A robotic mower's electronics sit in a tub closed by a flat-flanged cover, and this seal keeps rain and hose spray out of the joint for years of sun and frost. It lies in a groove in the tub's rim, 4.5 mm wide and 3 mm deep. Seen from above, the groove's inner edge is a rounded rectangle of 327 × 553 mm with 62.5 mm corners, centred on the datum; the rim's plane rises 1 in 8 along the length. The cover closes metal-free, plastic on plastic, over the groove, pulled down by 14 screws up to 155 mm apart. It is opened only for repair. We need 20,000 a year.

The joint needs a seal that stays springy between screws 155 mm apart. Silicone keeps its spring through frost and sun. A cord would need a glued joint, and a ring cut from sheet would waste its whole middle, so the ring is pressed in one piece, already on the rim's slope.

The section is 3 mm wide and 3.8 mm high. It stands 0.8 mm proud of the groove, and the closed cover squeezes it by 0.8 / 3.8 = 21 %. Rubber doesn't shrink in volume, so it needs room to spread: 0.75 mm stays free on each side, and the section fills 11.4 of the groove's 13.5 mm². The cover can therefore seat on the rim. Plain flat sides let the ring go in either edge first and keep the tool simple.

The part in CadQuery (millimetres):

```python
"""Rim gasket. The brief's datum, the centre of the groove's outline, lies here at x = 0, y = -92, where the rim's plane is at z = 160.75; the rim rises toward +y."""

import cadquery as cq

AXLE_Y = 14
TUB_HALF = 163
TUB_FRONT = -368
TUB_REAR = 184
TUB_CORNER = 62
RIM_Z = 174
RIM_SLOPE = 1 / 8
GROOVE, GASKET_H = (0.5, 5, 3), 3.8  # from, to and depth


def tub_prism(grow):
    return (
        cq.Workplane("XY", origin=(0, (TUB_FRONT + TUB_REAR) / 2, 100))
        .rect(2 * (TUB_HALF + grow), TUB_REAR - TUB_FRONT + 2 * grow)
        .extrude(110)
        .edges("|Z")
        .fillet(TUB_CORNER + grow)
    )


def by_rim(low, high):
    """What lies between two heights, measured from the sloping rim."""
    front, rear = TUB_FRONT - 20, TUB_REAR + 20
    z_front = RIM_Z + (front - AXLE_Y) * RIM_SLOPE
    z_rear = RIM_Z + (rear - AXLE_Y) * RIM_SLOPE
    return (
        cq.Workplane("YZ")
        .polyline([(front, z_front + low), (rear, z_rear + low), (rear, z_rear + high), (front, z_front + high)])
        .close()
        .extrude(TUB_HALF + 20, both=True)
    )


def rim_ring(start, end, low, high):
    return tub_prism(end).cut(tub_prism(start)).intersect(by_rim(low, high))


result = rim_ring(GROOVE[0] + 0.75, GROOVE[1] - 0.75, -GROOVE[2], GASKET_H - GROOVE[2])
```
